The fixed mast uprights of a pallet stacker twist near their tops, and we need a part that stops it. Each upright is a rolled S355 channel, 109 mm deep with 46 mm flanges and 14 mm walls, ending 1600 mm above the floor. At full lift a guide roller presses 20.7 kN against one flange at 1575 mm, 31 mm from the back of the web.

Work on the back of the web; the groove must stay free. A cross tie 16 mm thick, underside at 1330 mm, holds the upright and will be cut to fit round your part. The moving mast head comes down behind the web to 1542 mm and must not touch. A side plate stands 80 mm outboard. Indoor use, coated with the chassis. 600 a year.

The roller's force acts beside the web, so it twists the channel by at least 20.7 kN × 31 mm = 640 N m above the tie. A flat bar welded to the back of the web resists that without taking room from the groove. It is laser-cut from 12.7 mm S355, the grade of the upright.

Web and bar together are 26.7 mm thick. With both long edges welded they act as one plate, up to (26.7/14)³ = 6.9 times as stiff across the web.

The bar is 95 mm wide on a 109 mm channel, which leaves 7 mm on each side for the weld. It starts at 1150 mm, 180 mm below the tie, so the stiff length runs through the tie and does not begin at it. It ends at 1538 mm, 4 mm below the lowered mast head.

The model, in CadQuery:

```python
"""Web doubler."""

import cadquery as cq

T13 = 12.7
HEAD_Z = 1542
DOUBLER_WIDTH, DOUBLER_Z = 95, (1150, HEAD_Z - 4)  # keeps an outer upright from twisting above the top tie

width = DOUBLER_WIDTH
t = T13
ends = DOUBLER_Z

result = (
    cq.Workplane("XY", origin=(0, 0, ends[0]))
    .box(width, t, ends[1] - ends[0], centered=(True, False, False))
)
```
